The pan is the body of a console's pull-out drawer. Datum: rack face y = 0, centre x = 0, underside z = 0.

- Slides: bear at x ±211; M4 at y 20, 310, z 21.8.
- Deck: between the walls, front skin to y 2.2; M3 at y 32, 140, 250, z 7.
- Hinges, inside both walls: axis y 279, z 32, 12 mm shaft head; M3 at (274, 12.5), (299.5, 12.5), (299.5, 35.5).
- Keyboard, M3 from below: x -179, 141; y 111, 227.
- Floor standoffs: x -194, -140, y 11.2, 59.2; x -110, -24, y 23, 73; x -96, -4, y 272, 304.
- USB socket: x -171, above z 3.5.
- Rear cover: underside z 40.3; M3 at x ±68, ±202, y 315.
- Rear wall, y 322: cable bracket at x -150; 20 x 11 plug passes at x -180, z 19.
- M4 earth stud: x -150, y 301.
- Load: 100 N of forearms at y 50, drawer out.
- 2,000 a year.

A tray bent from one sheet gives floor, walls and rear in a single piece. I use 1.2 mm DC01 steel, laser-cut, bent, spot-welded to the cable bracket and powder-coated.

The side walls are 36.5 mm high. When the drawer is out, the slides support it only from about y 225 back, so half the forearm load has a lever of 175 mm: 8.8 N m. Even if one wall took that alone, 266 mm³ of section modulus keeps it to 33 MPa. Towards the rear the walls rise to z 40.3 to meet the cover.

An 11 mm lip stiffens the floor's front edge and is notched for the USB socket. The rear wall ends in a 13 mm flange with clinch nuts for the cover. The screws for deck, hinges and keyboard are countersunk from outside, because slides and rack leave no room for heads. A 13 mm hole at each hinge lets the shaft's head sink into the wall.

The model, in CadQuery:

```python
"""Pan."""

import cadquery as cq
from math import sqrt

X, Y, Z = cq.Vector(1, 0, 0), cq.Vector(0, 1, 0), cq.Vector(0, 0, 1)
T = 1.2
T_RAIL = 2
BEND_R = 1
SET = T + BEND_R
SLIP = 0.3
GAP = 0.5
CLINCH_HOLE = 4.2
STUD_D = 4
SUNK_HEAD = 2
SUNK_PLAY = 0.2
GROMMET_HOLE = 25
U_H = 43.6
MID = U_H / 2
RAIL_X = 222.5
RAIL_IN = RAIL_X - T_RAIL
SLIDE_DEEP = 9.5
SLIDE_DRAWER_Y = (20, 310)
HARNESS_X, HARNESS_Z = -180, 19
ARM_X = -150
PAN_X, PAN_BACK, WALL_H, PAN_FLANGE = RAIL_IN - SLIDE_DEEP, 322, 36.5, 13
PAN_IN = PAN_X - T
DECK_FRONT = 1
DECK_SCREW_Y = (32, 140, 250)
DECK_SCREW_Z = 7
PAN_FRONT, PAN_LIP = DECK_FRONT + T + SLIP, 11
BAY_FRONT = 265
BAY_TOP = 41.5
BAY_SCREW_X, BAY_SCREW_Y = (-202, -68, 68, 202), 315
KEYBOARD_AT = (-19, 169, 0)
KEYBOARD_HOLES = [(x, y) for x in (-160, 160) for y in (-58, 58)]
TOUCH_AT = (-67, 48)
TOUCH_HOLES = [(x, y) for x in (-43, 43) for y in (-25, 25)]
USB_X = -171
USB_NOTCH = (16.5, 3.5)
HUB_BOARD = (64, 60)
HUB_AT, HUB_HOLES = (-167, PAN_FRONT + 1.7 + HUB_BOARD[1] / 2), [(x, y) for x in (-27, 27) for y in (-23, 25)]
VIDEO_AT, VIDEO_HOLES = (-50, 288), [(x, y) for x in (-46, 46) for y in (-16, 16)]
AXIS_Y, AXIS_Z = 279, 32
LEAF_SCREWS = [(-5, -19.5), (20.5, -19.5), (20.5, 3.5)]
SHAFT_HEAD = (12, 1.1)


def grid(origin, spots):
    return [(origin[0] + x, origin[1] + y) for x, y in spots]


DRAWER_SEATS = [(y, MID) for y in SLIDE_DRAWER_Y]
DECK_SEATS = [(y, DECK_SCREW_Z) for y in DECK_SCREW_Y]
LEAF_SEATS = grid((AXIS_Y, AXIS_Z), LEAF_SCREWS)
BAY_SEATS = [(x, BAY_SCREW_Y) for x in BAY_SCREW_X]
HUB_POSTS = grid(HUB_AT, HUB_HOLES)
VIDEO_POSTS, TOUCH_POSTS = grid(VIDEO_AT, VIDEO_HOLES), grid(TOUCH_AT, TOUCH_HOLES)
PAN_STUD = (ARM_X, 301)


def block(xs, ys, zs):
    """A box between its limits, as a feature to add or subtract."""
    size = [abs(b - a) for a, b in (xs, ys, zs)]
    return cq.Workplane("XY").box(*size, centered=False).translate((min(xs), min(ys), min(zs)))


def flange(start, end, out, up, leg, t=T):
    """A square bend and its leg. start to end is the outside corner; the sheet runs `out` to it, the leg stands `up`."""
    run, back = cq.Vector(*end) - cq.Vector(*start), t + BEND_R
    normal = out.cross(up)
    outer, inner = back / sqrt(2), BEND_R / sqrt(2)
    return (
        cq.Workplane(cq.Plane(origin=start, xDir=out, normal=normal))
        .moveTo(-back, 0)
        .threePointArc((outer - back, back - outer), (0, back))
        .lineTo(0, leg)
        .lineTo(-t, leg)
        .lineTo(-t, back)
        .threePointArc((inner - back, back - inner), (-back, t))
        .close()
        .extrude(run.dot(normal))
    )


def sunk_holes(places, thread, depth=3, play=SUNK_PLAY):
    return places.cskHole(thread + play, thread + SUNK_HEAD, 90, depth)


flat_x, flat_y, front, top = PAN_X - SET, PAN_BACK - SET, PAN_FRONT + SET, BAY_TOP - T
half = flat_x - GAP

# One side wall with its holes, drilled from outside
side = (
    flange((PAN_X, front + GAP, 0), (PAN_X, flat_y - GAP, 0), X, Z, WALL_H)
    .union(
        block((PAN_IN, PAN_X), (PAN_FRONT, front + GAP), (SET + 1, WALL_H))
        .edges("|X and <Y and >Z")
        .fillet(2)
    )
    .union(block((PAN_IN, PAN_X), (BAY_FRONT + SET, flat_y - GAP), (WALL_H, top)))
    .copyWorkplane(cq.Workplane("YZ", origin=(PAN_X, 0, 0)))
)
side = sunk_holes(side.pushPoints(DECK_SEATS + LEAF_SEATS), 3)
side = side.pushPoints(DRAWER_SEATS).hole(4.3, 3)
side = side.pushPoints([(AXIS_Y, AXIS_Z)]).hole(SHAFT_HEAD[0] + 1, 3)

pan = block((-flat_x, flat_x), (front, flat_y), (0, T)).union(side).union(side.mirror("YZ"))

# The lip stiffens the floor's front edge
pan = pan.union(flange((GAP - half, PAN_FRONT, 0), (half - GAP, PAN_FRONT, 0), -Y, Z, PAN_LIP))
pan = pan.cut(block((USB_X - USB_NOTCH[0] / 2, USB_X + USB_NOTCH[0] / 2), (0, front), (USB_NOTCH[1], PAN_LIP)))

pan = pan.union(flange((-half, PAN_BACK, 0), (half, PAN_BACK, 0), Y, Z, top - SET))
pan = pan.union(flange((-half, PAN_BACK, top), (half, PAN_BACK, top), Z, -Y, PAN_FLANGE))

# Keyboard screws, sunk from below
below = cq.Workplane(cq.Plane(origin=KEYBOARD_AT, xDir=(1, 0, 0), normal=(0, 0, -1)))
pan = sunk_holes(pan.copyWorkplane(below).pushPoints(KEYBOARD_HOLES), 3)

# Floor
pan = (
    pan.copyWorkplane(cq.Workplane("XY", origin=(0, 0, T)))
    .pushPoints([PAN_STUD])
    .hole(STUD_D, 3)
    .pushPoints(HUB_POSTS + VIDEO_POSTS + TOUCH_POSTS)
    .hole(CLINCH_HOLE, 3)
)

# Back wall and its flange
pan = (
    pan.copyWorkplane(cq.Workplane("ZX", origin=(HARNESS_X, PAN_BACK, HARNESS_Z)))
    .pushPoints([(0, 0)])
    .hole(GROMMET_HOLE, 3)
    .copyWorkplane(cq.Workplane("XY", origin=(0, 0, BAY_TOP)))
    .pushPoints(BAY_SEATS)
    .hole(CLINCH_HOLE, 3)
)

result = pan
```
